We need the left wall of a drained pocket that catches drips from a dryer's sliding door. Sizes run back and up from the wall's lower front corner.

| Neighbour | Place |
|---|---|
| Front wall, 6.35 mm thick | 0 to 6.35 back, full height |
| Back wall, 6.35 mm | 241.65 to 248 back, full height |
| Dam, 6.35 mm | 59 to 65.35 back, top at 129.5 up |
| Floor, 9.5 mm | 0 to 9.5 up |
| Drain boss, 32 mm neck | 27 back, 27 up |
| Hood wall, 6.35 mm, lifts off | stands on the top edge, 365 up |

The first four reach 1.5 mm past this wall's inner face. A screw block, 24 to 46 back, is fixed inside the top edge, and a cable bridge at 229 back, 340 up. All are polypropylene. The drain's pipe has a 20.9 mm bore.

If the drain blocks, water with traces of acid stands 120 mm over the floor in front of the dam. The dryer's rinse water runs into the same pipe: if that blocks further down, the water backs up over the dam and can fill the whole pocket to this wall's top edge, 355.5 mm over the floor. Yearly need: 150.

This wall sets the position of four other panels and carries the drain, and its joints must be watertight. I make it from 6.35 mm polypropylene sheet, 248 × 365 mm, so everything can be hot-gas welded and the hood's wall continues it flush.

Four grooves, 1.5 mm deep and 0.1 mm wider than the panels on each free side, hold front, back, dam and floor in place for welding. They all lie in the inner face, so one set-up on the router cuts them with the outline. 4.85 mm remains behind them.

The drain hole is 32.2 mm, which leaves the boss 0.1 mm all round. Only 1.3 mm of wall separates it from the floor's groove, so it can hardly go lower. The pipe's bore then starts 7 mm above the floor, and I accept that much standing water.

With the drain blocked, 1.2 kPa acts on a strip 53 mm wide between front and dam: 0.0012 × 53² / 8 = 0.4 N mm per mm, or about 0.1 MPa in the grooves. If the whole pocket fills, the worst strip lies just over the dam, 235 mm wide between front and back, with 235.5 mm of water or 2.3 kPa on it: 0.0023 × 235² / 8 = 16 N mm per mm, or about 4 MPa in the grooves. Polypropylene yields at about 30 MPa, so the wall holds until the drain is cleared.

The model, in FreeCAD:

```python
"""Pocket left side. x runs back, y up and z inward from the outer face; the lower front corner lies at x = -3, y = 320."""

import FreeCAD as App
import Part
from FreeCAD import Vector

WALL = 6.35  # 1/4 in polypropylene
PANEL = 9.5  # 3/8 in polypropylene
DADO = 1.5
DADO_R = 2.5
CAP_T = 3
LOW_Z = 320
HIGH_Z = 685
STEP_Y = 248
SHELF_Z = LOW_Z + PANEL
FRONT_Y = -CAP_T
TUB_REAR_Y = STEP_Y - CAP_T
BASE_Y = TUB_REAR_Y - WALL
DAM_Y, DAM_H = 56, 120  # keeps the door's drips in the front of the pocket
POCKET_DRAIN_Y = 24
DRAIN_Z = 347
BOSS_NECK = 32
WELD_GAP = 0.1


def block(x0, x1, y0, y1, z0, z1):
    return Part.makeBox(x1 - x0, y1 - y0, z1 - z0, Vector(x0, y0, z0))


def housing(x0, x1, y0, y1, face):
    """A shallow groove or rebate in the face at that height, for the edge of another panel. Its round ends run on past that edge."""
    more_x, more_y = (DADO_R, WELD_GAP) if x1 - x0 > y1 - y0 else (WELD_GAP, DADO_R)
    groove = block(x0 - more_x, x1 + more_x, y0 - more_y, y1 + more_y, face - DADO, face + DADO)
    upright = [e for e in groove.Edges if e.BoundBox.ZLength > DADO]
    return groove.makeFillet(DADO_R, upright)


def pocket_side(inner):
    """With housings for the floor, front, back and dam in the face at that height."""
    side = block(FRONT_Y, TUB_REAR_Y, LOW_Z, HIGH_Z, 0, WALL)
    side = side.cut(housing(FRONT_Y, TUB_REAR_Y, LOW_Z, SHELF_Z, inner))
    for y, top in ((FRONT_Y, HIGH_Z), (BASE_Y, HIGH_Z), (DAM_Y, SHELF_Z + DAM_H)):
        side = side.cut(housing(y, y + WALL, LOW_Z, top, inner))
    return side.removeSplitter()


part = pocket_side(WALL)
drain = Part.makeCylinder(BOSS_NECK / 2 + WELD_GAP, WALL, Vector(POCKET_DRAIN_Y, DRAIN_Z, 0))

result = part.cut(drain).removeSplitter()
Part.show(result)
```
